On the M14 × 1.5 thread of a valve stem, one part sets the load of the packing springs and also carries the hand lever. With its underside as datum, it presses on the 21 mm outer edge of a disc spring with 0.9 kN, and the lever lies 9 mm above, flat out to 12 mm from the axis, where it bends down into a stop tab whose inner face is at 15 mm. A lock nut above clamps the lever down with about 7 kN, the fitter adjusts the spring load with a spanner while the lever is off, and 2,000 are made a year for use at up to 60 °C and for baking at 150 °C with the lever and the lock nut off.

Two diameters do the two jobs. At the bottom a hexagon 22 mm across flats covers the spring's 21 mm edge and takes a spanner; its corners reach 12.7 mm, clear of the tab at 15. It is only 3.5 mm high.

Above it a round neck of 19 mm carries the lever at 9 mm. It ends at 9.5 mm radius, well inside the lever's flat, so the bend never lifts the lever off its seat.

The thread runs right through, six turns in 9 mm, which is ample for 7 kN and simple to tap. I turn the nut from 304 hexagon bar, so that only the neck has to be cut down. It needs no locking feature of its own: the nut above jams it through the lever. For baking both are off, and friction under the springs' 0.9 kN has to hold it. That is enough while nobody turns the stem, as the thread climbs only 2° and even greased steel holds to about 6°.

The part in CadQuery (millimetres):

```python
"""Stem nut. Loads the springs and so holds the stem up against vacuum. The lever sits on its neck, and the lever nut locks it."""

from math import cos, radians, tan
import cadquery as cq

PLAY = 0.1  # the corner chamfers start this far inside the flats
STEM_NUT_AF, STEM_NUT_HEX_H, STEM_NUT_H, STEM_NUT_NECK_D = 22, 3.5, 9, 19
TIP_D = 14


def hexagon(af, z0, z1):
    """A hexagon with its flats facing Y and its corners chamfered at 30 degrees."""
    drop = af / 4 * tan(radians(30))
    r = af / 2 - PLAY
    body = (
        cq.Workplane("XY", origin=(0, 0, z0))
        .polygon(6, af / cos(radians(30)))
        .extrude(z1 - z0)
    )
    for z, way in ((z0, 1), (z1, -1)):
        corners = (
            cq.Workplane("XZ")
            .polyline([(r, z), (r + af / 4, z), (r + af / 4, z + way * drop)])
            .close()
            .revolve(360, (0, 0), (0, 1))
        )
        body = body.cut(corners)
    return body


neck = cq.Workplane("XY").circle(STEM_NUT_NECK_D / 2).extrude(STEM_NUT_H)

result = (
    hexagon(STEM_NUT_AF, 0, STEM_NUT_HEX_H)
    .union(neck)
    .faces(">Z")
    .workplane(origin=(0, 0, 0))
    .hole(TIP_D)
)
```
